At the foot of a mower's cutter unit, this piece joins the disc motor to the tube that carries it. Heights run up from the top of the guard plate on which it stands. A rubber bellows ends there in a flange 2 mm thick, 72.4 mm in bore and 92 mm outside, to be clamped against the guard. The carrying tube, aluminium, 90 mm outside with a 3 mm wall, starts at 4 mm. The motor, 76 mm across and sealed at its shaft, stands on top, with a 25 mm pilot 2 mm long and four M4 threads on a 58 mm circle; its screws come up through the guard. A 24 mm hub turns in the middle up to 4 mm. Motor torque peaks at 1.2 N m, and a knock on the unit can reach 200 N. Wet grass below, dry motor above; 1,000 a year.

Every interface is round and on one axis, so this is a turned disc. I use 6061 aluminium, which welds to the tube and can be anodised with it.

From the bottom, a step of 72 mm diameter and 1.6 mm height stands on the guard inside the bellows' flange. The 90 mm rim above it squeezes the 2 mm rubber to 1.6 mm, a fifth, and the metal contact stops the screws from crushing it further. The rim ends at 4 mm, where the tube is welded on, and a spigot of 83.8 mm enters the tube's 84 mm bore by 3 mm to centre it.

The total is 7 mm. The motor's pilot then reaches down to 5 mm and clears the turning hub by 1 mm. The same 25 mm bore centres the pilot and leaves 0.5 mm round the hub. Four 4.5 mm holes pass the motor's screws, which clamp guard, rubber, seat and motor together. Between bare metal faces, water that comes up round the hub or the screws could creep into the tube. So an EPDM O-ring, 68 mm in bore and 2 mm thick, is laid in the seat before the motor is set down. Its groove runs from 66.6 to 72 mm in diameter, 2 mm outside the screw holes and 2 mm inside the motor's edge. At 1.5 mm deep it squeezes the ring by a quarter, and the metal faces still meet. Silicone sealant would need no groove, but it could set before the screws, which wait for the guard, draw the motor down.

CAD program (CadQuery, mm):

```python
"""Motor seat."""

import cadquery as cq

CLEAR = {3: 3.4, 4: 4.5, 5: 5.5, 6: 6.6, 8: 9, 10: 10.5}  # clearance holes for screws
SLEEVE_D, SLEEVE_WALL, SEAT_T, MOTOR_PCD, MOTOR_PILOT = 90, 3, 7, 58, 25
BOOT_GAP = 1.6
BOOT_SEAT = 72
RING_GROOVE = (66.6, 72, 1.5)  # for an O-ring of 68 x 2 under the motor's face: inner and outer diameter, depth

result = (
    cq.Workplane("XY")
    .circle(BOOT_SEAT / 2)
    .extrude(BOOT_GAP)
    .faces(">Z")
    .workplane()
    .circle(SLEEVE_D / 2)
    .extrude(4 - BOOT_GAP)
    .faces(">Z")
    .workplane()
    .circle((SLEEVE_D - 2 * SLEEVE_WALL - 0.2) / 2)
    .extrude(SEAT_T - 4)
    .faces("<Z or >Z")
    .edges()
    .chamfer(0.5)
    .faces(">Z")
    .workplane()
    .hole(MOTOR_PILOT)
    .faces("<Z or >Z")
    .edges(cq.selectors.RadiusNthSelector(0))
    .chamfer(0.4)
    .faces(">Z")
    .workplane()
    .polarArray(MOTOR_PCD / 2, 45, 360, 4)
    .hole(CLEAR[4])
    .faces(">Z")
    .workplane()
    .circle(RING_GROOVE[1] / 2)
    .circle(RING_GROOVE[0] / 2)
    .cutBlind(-RING_GROOVE[2])
)
```
